This part takes a servo's torque from the last pinion to the user's arm. Heights z count from the case's underside.

- Pinion: 11 teeth, module 0.5, shift +0.4, 11 mm away, z 26.9 to 31.5; ratio 3:1.
- Above z 31.5 a wheel comes within 3.6 mm of the axis, and from z 24.0 to 25.0 another within 3.17 mm. The room's radius is 8.75.
- Bearings: 5 x 11 x 3, z 20.8 to 23.8; 6 x 13 x 3.5, stopped above at z 37.6, with 0.1 end play.
- O-ring 6 x 1 at z 38.2, slipped on over the top.
- Arm: 25-tooth 90 degree V serration, 5.9 across, z 39.3 to 43; M3 screw.
- Hardened stop pin 2.02 x 6 at radius 5.9, tip at z 24.9.
- Sensor tang, 2.8 x 1.5, 0.3 off the axis, up to z 22.4.
- At neutral, with the pinion on +x, the stop pin lies on -x; the tang lies along x, offset to +y.
- Stall: 2.9 N m, 145 N sideways on the arm, 490 N on the stop.
- 1,500 a year, greased.

A 3:1 ratio on the 11-tooth pinion gives 33 teeth and a pitch radius of 8.25 mm. A shift of -0.4 matches the pinion and keeps the tips at 8.55 mm, 0.2 mm inside the room. Stall puts 2.9 / 0.00825 = 352 N on the 4.4 mm face, so gear and shaft are one piece of 16MnCr5: turned, hobbed, case-hardened and ground on the journals.

The upper shoulder is 6.7 mm across, which clears the neighbouring wheel by 0.25 mm, or 0.2 mm at the root fillet. It ends at z 34.0 and leaves the bearing its 0.1 mm. The lower shoulder, 6 mm across, clears the wheel beside it by 0.17 mm. The 6 mm journal runs on under the O-ring, and the 5.9 mm spline lets the ring pass.

The spline is broached down to a 5.2 mm neck, where the stroke ends. Round the M3 hole the neck sees about 118 MPa in torsion at stall.

The stop pin is pressed 4 mm into the wheel, with 0.02 mm of interference. The sensor's slot is 0.3 mm off centre, so the tang enters one way only. Fillets of 0.4 mm join wheel and shaft.

The model, in CadQuery:

```python
"""Output gear."""

import math
import cadquery as cq

LEAD_IN, MOUTH, EDGE = 0.3, 0.2, 0.1  # chamfers of what goes in, of what takes it, and of small edges
CEILING_Z = 34.1
SEAL_RAMP = 30  # the angle of the lead-ins that the shaft seal meets
DECK_Z = 23.8


class Gear:
    def __init__(self, module, teeth, shift, thinning=0.02):
        self.module = module
        self.teeth = teeth
        self.shift = shift
        self.thinning = thinning  # its half of the mesh's backlash

    @property
    def pitch_r(self):
        return self.module * self.teeth / 2

    @property
    def tip_r(self):
        return self.pitch_r + self.module * (1 + self.shift - TOPPING * max(self.shift, 0))

    @property
    def root_r(self):
        return self.pitch_r - self.module * (1.25 - self.shift)

    @property
    def form_r(self):
        """Where the involute ends and the rounded root begins."""
        return max(self.pitch_r * math.cos(math.radians(PRESSURE_ANGLE)), self.root_r + 0.4 * self.module)


PRESSURE_ANGLE, TOPPING = 20, 0.2  # a pinion's tips are cut back by this share of its shift
OUTPUT_WHEEL = Gear(0.5, 33, -0.4, 0.01)
SHAFT_PLAY = 0.1
PIN_D = 2
PIN_PILOT, PIN_NOSE = 1.8, 0.1  # a pin's end rests so far down in the pilot hole under its reamed seat
BUSH_PROUD = 0.2
SHIM_T = 0.1
SHIM_PLAY = 0.05
OUTPUT_FACE = 4.4
FIRST_PINION_L = 2.75
FIRST_Z = DECK_Z + BUSH_PROUD
THIRD_Z = FIRST_Z + FIRST_PINION_L + SHIM_PLAY + SHIM_T
SPLINE_TEETH, SPLINE_D, SPLINE_ROOT, FLUTE_ANGLE, FLUTE_FLOOR = 25, 5.9, 5.3, 90, 0.06  # the 25T V serration of standard servo arms
SPLINE_Z, SPLINE_TOP_Z, SPLINE_EDGE = 39.3, 43, 0.5
ARM_THREAD, ARM_THREAD_L, ARM_MOUTH = 3, 5, 3.4  # M3 for the arm's screw
NECK_D, NECK_L, RAMP_D = 5.2, 0.4, 5.6  # the broach ends its stroke in the neck; a ramp leads from there onto the seal's land
UPPER_SHOULDER_D, LOWER_SHOULDER_D, SHAFT_ROOT = 6.7, 6, 0.4
UPPER_BORE = 6
LOWER_BORE = 5
LOWER_W = 3
STOP_R = 5.9
STOP_PIN_L = 6
STOP_PROUD = 2
STOP_DEPTH = STOP_PIN_L - STOP_PROUD - PIN_NOSE
SLOT_L, SLOT_W, SLOT_DEPTH, SLOT_Y = 3.2, 1.6, 1.8, 0.3  # drives the sensor; off centre, so the coupler fits one way only
SHAFT_Z = DECK_Z - LOWER_W
SHOULDER_Z = CEILING_Z - SHAFT_PLAY
NECK_Z = SPLINE_Z - NECK_L
LAND_Z = NECK_Z - (UPPER_BORE - RAMP_D) / 2 / math.tan(math.radians(SEAL_RAMP))


def level(z):
    return cq.Workplane("XY", origin=(0, 0, z))


def polar(r, angle):
    return (r * math.cos(angle), r * math.sin(angle))


def half_tooth(gear, r):
    """Half the angle that an involute tooth takes up at this radius."""
    alpha = math.radians(PRESSURE_ANGLE)
    beta = math.acos(min(1, gear.pitch_r * math.cos(alpha) / r))
    at_pitch = (math.pi / 2 + 2 * gear.shift * math.tan(alpha) - gear.thinning / gear.module) / gear.teeth
    return at_pitch + (math.tan(alpha) - alpha) - (math.tan(beta) - beta)


def teeth(workplane, gear):
    """A spur gear's outline, one tooth on +x."""
    radii = [gear.form_r + (gear.tip_r - gear.form_r) * t for t in (0, 0.5, 1)]
    pitch = 2 * math.pi / gear.teeth
    flank = lambda k, side: [polar(r, k * pitch + side * half_tooth(gear, r)) for r in radii]
    path = workplane.moveTo(*flank(0, -1)[0])
    for k in range(gear.teeth):
        rising, falling = flank(k, -1), flank(k, 1)[::-1]
        path = (
            path.threePointArc(rising[1], rising[2])
            .threePointArc(polar(gear.tip_r, k * pitch), falling[0])
            .threePointArc(falling[1], falling[2])
            .threePointArc(polar(gear.root_r, (k + 0.5) * pitch), flank(k + 1, -1)[0])
        )
    return path.close()


def flute():
    """The corners of one flute of the spline, on +x; it ends just outside the tips."""
    root, outer, floor = SPLINE_ROOT / 2, (SPLINE_D + FLUTE_FLOOR) / 2, FLUTE_FLOOR / 2
    mouth = floor + (outer - root) * math.tan(math.radians(FLUTE_ANGLE / 2))
    return [(outer, mouth), (root, floor), (root, -floor), (outer, -mouth)]


wheel_top = THIRD_Z + OUTPUT_FACE
outline = [(0, SHAFT_Z), (LOWER_BORE - 2 * LEAD_IN, SHAFT_Z), (LOWER_BORE, SHAFT_Z + LEAD_IN), (LOWER_BORE, DECK_Z),  # lower journal
           (LOWER_SHOULDER_D, DECK_Z), (LOWER_SHOULDER_D, THIRD_Z), (UPPER_SHOULDER_D, wheel_top), (UPPER_SHOULDER_D, SHOULDER_Z),  # shoulders
           (UPPER_BORE, SHOULDER_Z), (UPPER_BORE, LAND_Z), (RAMP_D, NECK_Z), (NECK_D, NECK_Z), (NECK_D, SPLINE_Z),  # journal, ramp and neck
           (SPLINE_D - 2 * MOUTH, SPLINE_Z), (SPLINE_D, SPLINE_Z + MOUTH), (SPLINE_D, SPLINE_TOP_Z - SPLINE_EDGE),  # spline
           (SPLINE_D - 2 * SPLINE_EDGE, SPLINE_TOP_Z), (0, SPLINE_TOP_Z)]
gear = (
    cq.Workplane("XZ")
    .polyline([(diameter / 2, z) for diameter, z in outline])
    .close()
    .revolve(360, (0, 0, 0), (0, 1, 0))
    .union(teeth(level(THIRD_Z), OUTPUT_WHEEL).extrude(OUTPUT_FACE))
)
roots = cq.selectors.BoxSelector((-1, -1, THIRD_Z - 0.1), (1, 1, wheel_top + 0.1))
gear = gear.edges("%CIRCLE").edges(roots).fillet(SHAFT_ROOT)

cutter = cq.Workplane("XY").polyline(flute()).close().extrude(SPLINE_TOP_Z - SPLINE_Z).val()
flutes = level(SPLINE_Z).polarArray(0, 0, 360, SPLINE_TEETH).eachpoint(lambda loc: cutter.moved(loc), True)
gear = (
    gear.cut(flutes)
    .copyWorkplane(level(SPLINE_TOP_Z))
    .cskHole(ARM_THREAD, ARM_MOUTH, 90, ARM_THREAD_L)
)

# the stop pin's seat and the coupler's slot
gear = (
    gear.copyWorkplane(cq.Workplane("YX", origin=(-STOP_R, 0, THIRD_Z)))
    .cboreHole(PIN_PILOT, PIN_D, STOP_DEPTH, OUTPUT_FACE)
    .edges(cq.selectors.NearestToPointSelector((-STOP_R, 0, THIRD_Z)))
    .chamfer(EDGE)
)
gear = (
    gear.copyWorkplane(level(SHAFT_Z))
    .center(0, SLOT_Y)
    .slot2D(SLOT_L, SLOT_W)
    .cutBlind(SLOT_DEPTH)
)
slot_mouth = gear.faces("<Z").val().innerWires()[0].Edges()
gear = gear.newObject(slot_mouth).chamfer(MOUTH)

result = gear
```
